This arm links a robot's shoulder and elbow, 570 mm apart, from one side. Datum: shoulder axis and robot's middle plane; y outward, coordinates (across, up).

- Shoulder gearbox: output 140 diameter, face at y 76, enters from y 60; eight M10 at (±35, ±42), (±12, ±46); dowel 8 at (0, 61); grease plug M10 × 1 at (51, 0).
- Elbow gearbox, same y: 94 diameter; six M10 at (±31, ±19), (±36, 0); dowel (20, 34); plug (0, 32).
- On each gearbox's axis the input gear's M6 screw head, 10 across, turns and reaches y 81.
- Two conduit holders, heights 142 and 403, tilted 20°, two M4 49 apart; harness between.
- Earth lug M4 at (25, 272). Sheet cover at y 170: M5 at (±38; 135, 399).
- Zero pins, 6 mm, heights 128 and 477.
- Elbow's tail swings past at y 58, its case 55 from the centreline.

Peak torque: shoulder 1,500 N m, elbow 612. Crashes, coolant mist. 300 yearly.

Crashes call for a tough metal and the harness for a hollow arm, so I sand-cast it in ductile iron with a core, then machine the two hubs.

The beam is 100 wide and cranked out to y 88, which lets the tail pass. Its side walls are 9 mm. An open channel would twist, so a 7 mm roof and two 8 mm bulkheads, with 42 mm holes for the harness, close the middle 181 mm. The roof's notched ends leave the holders open to a screwdriver, and a 30 mm hole through it does the same for the earth lug. The open ends have 3.6 million mm⁴, so 1,500 N m gives 1.5 × 50 / 3.6 = 21 MPa.

Each hub has a fitted recess 16 mm deep for the gearbox and 14 mm of iron under the screw heads. Eight M10 of class 12.9, at roughly 50 kN each and a mean radius of 51 mm, hold 8 × 50 × 0.15 × 51 = 3,060 N m by friction, twice the peak.

The holders stand on cast wedges of 20°.

CAD program (CadQuery, mm):

```python
"""Lower arm. J2 is the shoulder's axis, through the origin, and J3 the elbow's. Z is up; the brief's y runs along -Y."""

import math
import cadquery as cq

ARM_L = 570  # J2 to J3
DRAFT, STOCK = 1.5, 3  # castings' draft and machining stock
CLEAR = {10: 11}  # ISO 273 medium
FIXTURE_HOLE = 6.6
DOWEL_D = 8
DOWEL_L = 16
ZERO_D = 6
ZERO_DEPTH = 10
PLUG_D = 10
RV_J2 = dict(output=140, bolts=[(x, s * y) for s in (1, -1) for x, y in ((-35, 42), (-12, 46), (12, 46), (35, 42))], dowel=(0, 61), plug=(51, 0))  # size 60
RV_J3 = dict(output=94, bolts=[(s * x, y) for s in (1, -1) for x, y in ((31, -19), (36, 0), (31, 19))], dowel=(20, 34), plug=(0, 32))  # size 25
HUB_Y = 60
OUTPUT_Y = 76
DISH_Y = 90
OUTPUT_SCREW = 10
J2_ZERO_R = 128
BEAM_W, BEAM_IN, BEAM_OUT, ARM_WALL, ARM_EDGE = 100, 88, 170, 9, 6
HUB_R, FLANGE_R, HUB_OUT = (82, 62), (102, 79), (122, 118)  # at J2 and at J3
FLANGE_T, BELL_Y = 11, 96
BEAM_FROM, BEAM_TO = 96, 452  # the flat of the cover
CHANNEL_Y = 102
ARM_COVER_SCREWS = [(x, z) for x in (-38, 38) for z in (135, 399)]
ARM_HOLDERS, COVER_BOSS = (142, 403), 13
ROOF_T, ROOF_NOTCH, ROOF_CLEAR = 7, 62, 40  # a wall under the cover closes the beam; its notches reach past the conduits' holders
BULKHEAD_T, BULKHEAD_HOLE, BULKHEAD_Y = 8, 42, 128  # at each end of the closed length
ARM_EARTH_AT = (25, 272)
J3_ZERO_R = 93
ARM_DRAINS = [(x, z) for x in (-15, 15) for z in (171, 374)]  # they also clamp the casting for machining
SCREW_RECESS = (24, 7)  # for the input gear's end screw
HOLDER_L = 36
HOLDER_SCREWS, HOLDER_THREAD = [(0, v) for v in (-24.5, 24.5)], 9
WEDGE_H = 6.5
WEDGE_SLOPE = 20
EARTH_SPOT = 30
EARTH_THREAD = (4, 8)


def outline(work, corners):
    """A closed profile through corners (u, v) or (u, v, radius), drawn on a workplane."""
    spots = [cq.Vector(c[0], c[1]) for c in corners]
    for k, here in enumerate(spots):
        r = corners[k][2] if len(corners[k]) > 2 else 0
        back, on = (spots[k - 1] - here).normalized(), (spots[(k + 1) % len(spots)] - here).normalized()
        half = back.getAngle(on) / 2
        start = here + back * (r / math.tan(half))
        work = work.lineTo(start.x, start.y) if k else work.moveTo(start.x, start.y)
        if r:
            middle = here + (back + on).normalized() * (r / math.sin(half) - r)
            end = here + on * (r / math.tan(half))
            work = work.threePointArc((middle.x, middle.y), (end.x, end.y))
    return work.close()


def spun(profile, z=0):
    """A profile of corners (radius, y) turned about the axis of the joint at height z."""
    plane = cq.Plane(origin=(0, 0, z), xDir=(1, 0, 0), normal=(0, 0, -1))
    return outline(cq.Workplane(plane), profile).revolve(360, (0, 0, 0), (0, 1, 0))


def rods(points, d, start, end, z=0):
    """Cylinders along the joints' axes, from start to end; the points are relative to height z."""
    return cq.Workplane("XZ", origin=(0, -start, z)).pushPoints(points).circle(d / 2).extrude(end - start)


def seat(d, mouth, floor, lead, z=0):
    """A bore with its lead-in chamfer."""
    return spun([(0, mouth - lead), (d / 2 + 2 * lead, mouth - lead), (d / 2, mouth + lead), (d / 2, floor), (0, floor)], z)


def on_wedge(floor):
    """The workplane on the slope of a wedge."""
    return cq.Workplane(floor).transformed(rotate=(0, -WEDGE_SLOPE, 0), offset=(0, 0, WEDGE_H))


def wedge(floor, width):
    """The sloping seat of a conduit's holder; it rises along the x of the place."""
    block = cq.Workplane(floor).transformed(offset=(0, 0, -3)).rect(HOLDER_L + 4, width).extrude(3 * WEDGE_H + 3, taper=DRAFT)
    return block.cut(on_wedge(floor).rect(2 * width, 2 * width).extrude(width))


ARM_HUBS = [(0, RV_J2), (ARM_L, RV_J3)]
ROOF_ENDS = (ARM_HOLDERS[0] + ROOF_CLEAR, ARM_HOLDERS[1] - ROOF_CLEAR)
ARM_WEDGES = [cq.Plane(origin=(0, -CHANNEL_Y, z), xDir=(0, 0, way), normal=(0, -1, 0)) for z, way in zip(ARM_HOLDERS, (-1, 1))]
J2_ZERO, J3_ZERO = ((0, J2_ZERO_R), 73), ((0, ARM_L - J3_ZERO_R), 67)  # each hole, and its spot face on the sloping side
EARTH_BOSS_D, EARTH_BOSS_Y = EARTH_SPOT - 2, CHANNEL_Y + 2  # under the earth lug, as cast


def arm_plan(work, inset=0):
    """The arm as seen along J2: two hubs, and the beam blended into them."""
    half, blend, right = BEAM_W / 2 - inset, 130 + inset, []
    for z, way, r in ((0, 1, HUB_R[0] - inset), (ARM_L, -1, HUB_R[1] - inset)):
        hub = cq.Vector(0, z)
        centre = cq.Vector(half + blend, z + way * math.sqrt((r + blend) ** 2 - (half + blend) ** 2))
        touch, leave = hub + (centre - hub).normalized() * r, cq.Vector(half, centre.y)
        middle = centre + ((touch + leave) * 0.5 - centre).normalized() * blend
        right.append((touch, middle, leave))
    (t2, m2, l2), (t3, m3, l3) = right
    return (
        work.moveTo(-l2.x, l2.y)
        .threePointArc((-m2.x, m2.y), (-t2.x, t2.y))
        .threePointArc((0, inset - HUB_R[0]), (t2.x, t2.y))
        .threePointArc((m2.x, m2.y), (l2.x, l2.y))
        .lineTo(l3.x, l3.y)
        .threePointArc((m3.x, m3.y), (t3.x, t3.y))
        .threePointArc((0, ARM_L + HUB_R[1] - inset), (-t3.x, t3.y))
        .threePointArc((-m3.x, m3.y), (-l3.x, l3.y))
        .close()
    )


def arm_skin():
    inner, outer, low, high = -HUB_Y - 2, -BEAM_OUT - STOCK, -HUB_R[0] - 20, ARM_L + HUB_R[1] + 20
    side = [(inner, low), (inner, FLANGE_R[0] + 9, 20), (-BEAM_IN, 170, 80), (-BEAM_IN, ARM_L - 155, 80), (inner, ARM_L - FLANGE_R[1] - 9, 20), (inner, high),
            (-HUB_OUT[1], high), (-HUB_OUT[1], ARM_L - 22, 70), (outer, BEAM_TO + 10, 25), (outer, BEAM_FROM - 10, 25), (-HUB_OUT[0], 14, 70), (-HUB_OUT[0], low)]
    half = outline(cq.Workplane("YZ"), side).extrude(110, taper=1)
    skin = (
        arm_plan(cq.Workplane("XZ"))
        .extrude(200)
        .intersect(half.union(half.mirror("YZ")))
        .edges()
        .filter(lambda e: abs(e.Center().x) > 1 and e.BoundingBox().zlen > 1)
        .fillet(ARM_EDGE)
    )
    for (z, rv), hub, flange in zip(ARM_HUBS, HUB_R, FLANGE_R):
        skin = skin.union(spun([(0, HUB_Y - STOCK), (flange, HUB_Y - STOCK), (flange, HUB_Y + FLANGE_T, 4), (hub + 3, HUB_Y + FLANGE_T + 5, 14), (hub - 2, BELL_Y + 6), (0, BELL_Y + 6)], z))
    return skin


def arm_room():
    """The cable channel with its roof and bulkheads, the dishes of the screws, and the carriers' recesses."""
    wide, leg, notch = BEAM_W, BEAM_W / 2 - ARM_WALL, ROOF_NOTCH / 2
    side = [(notch, ROOF_ENDS[0], 6), (notch, ARM_COVER_SCREWS[0][1] - 12, 20), (leg, BEAM_FROM - 4, 4), (wide, BEAM_FROM - 8), (wide, BEAM_TO + 8), (leg, BEAM_TO + 4, 4), (notch, ARM_COVER_SCREWS[1][1] + 12, 20), (notch, ROOF_ENDS[1], 6)]
    room = (
        arm_plan(cq.Workplane("XZ", origin=(0, 2 - CHANNEL_Y, 0)), ARM_WALL)
        .extrude(BEAM_OUT + 10 - (CHANNEL_Y - 2))
        .faces(">Y")
        .edges()
        .fillet(5)
    )
    roof = outline(cq.Workplane("XZ", origin=(0, ROOF_T - BEAM_OUT, 0)), side + [(-x, *rest) for x, *rest in side[::-1]]).extrude(ROOF_T + 10)
    room = room.cut(roof)
    for z, way in zip(ROOF_ENDS, (1, -1)):
        bulkhead = (
            cq.Workplane("XY", origin=(0, 0, z))
            .moveTo(0, -BEAM_OUT + BEAM_W / 2 - 5)
            .rect(wide, BEAM_W - 10)
            .moveTo(0, -BULKHEAD_Y)
            .circle(BULKHEAD_HOLE / 2)
            .extrude(way * BULKHEAD_T)
        )
        room = room.cut(bulkhead)
    for (z, rv), hub in zip(ARM_HUBS, HUB_R):
        room = room.union(spun([(0, DISH_Y + 2), (hub - ARM_WALL - 2, DISH_Y + 2, 3), (hub - ARM_WALL - 1, CHANNEL_Y + 8), (0, CHANNEL_Y + 8)], z))
        room = room.union(rods([(0, 0)], rv["output"] - 2 * STOCK, HUB_Y - 10, OUTPUT_Y - STOCK, z))
    room = room.cut(rods(ARM_COVER_SCREWS, COVER_BOSS, DISH_Y, BEAM_OUT + STOCK))
    room = room.cut(rods([ARM_EARTH_AT], EARTH_BOSS_D, DISH_Y, EARTH_BOSS_Y))
    for floor in ARM_WEDGES:
        room = room.cut(wedge(floor, BEAM_W))
    return room


DISH_D = [2 * (hub - ARM_WALL - 4) for hub in HUB_R]

arm = arm_skin().cut(arm_room())
# the hubs' and the cover's faces are machined flat
arm = arm.intersect(cq.Workplane("XZ", origin=(0, -HUB_Y, ARM_L / 2)).rect(2 * ARM_L, 2 * ARM_L).extrude(BEAM_OUT - HUB_Y))
for (z, rv), dish in zip(ARM_HUBS, DISH_D):
    arm = (
        arm.cut(seat(rv["output"], HUB_Y, OUTPUT_Y, 1, z))
        .cut(rods([(0, 0)], SCREW_RECESS[0], OUTPUT_Y, OUTPUT_Y + SCREW_RECESS[1], z))
        .cut(rods([(0, 0)], dish, DISH_Y, BEAM_OUT, z))
        .cut(rods(rv["bolts"], CLEAR[OUTPUT_SCREW], OUTPUT_Y, DISH_Y, z))
        .cut(rods([rv["dowel"]], DOWEL_D, OUTPUT_Y, OUTPUT_Y + DOWEL_L / 2 + 1, z))
        .cut(rods([rv["plug"]], PLUG_D, OUTPUT_Y, DISH_Y, z))
    )
arm = (
    arm.cut(rods(ARM_DRAINS, FIXTURE_HOLE, HUB_Y, CHANNEL_Y))
    .cut(rods(ARM_COVER_SCREWS, 5, BEAM_OUT, BEAM_OUT - 10))
    .cut(rods([ARM_EARTH_AT], EARTH_SPOT, CHANNEL_Y, BEAM_OUT))
)
for floor in ARM_WEDGES:
    arm = arm.cut(on_wedge(floor).transformed(offset=(0, 0, 1)).pushPoints(HOLDER_SCREWS).circle(4 / 2).extrude(-1 - HOLDER_THREAD))
arm = arm.cut(rods([ARM_EARTH_AT], EARTH_THREAD[0], CHANNEL_Y, CHANNEL_Y - EARTH_THREAD[1]))
for (p, spot), end in ((J2_ZERO, J2_ZERO[1] + ZERO_DEPTH), (J3_ZERO, CHANNEL_Y)):
    arm = arm.cut(rods([p], 2 * ZERO_D, HUB_Y, spot)).cut(rods([p], ZERO_D, spot, end))

result = arm
```
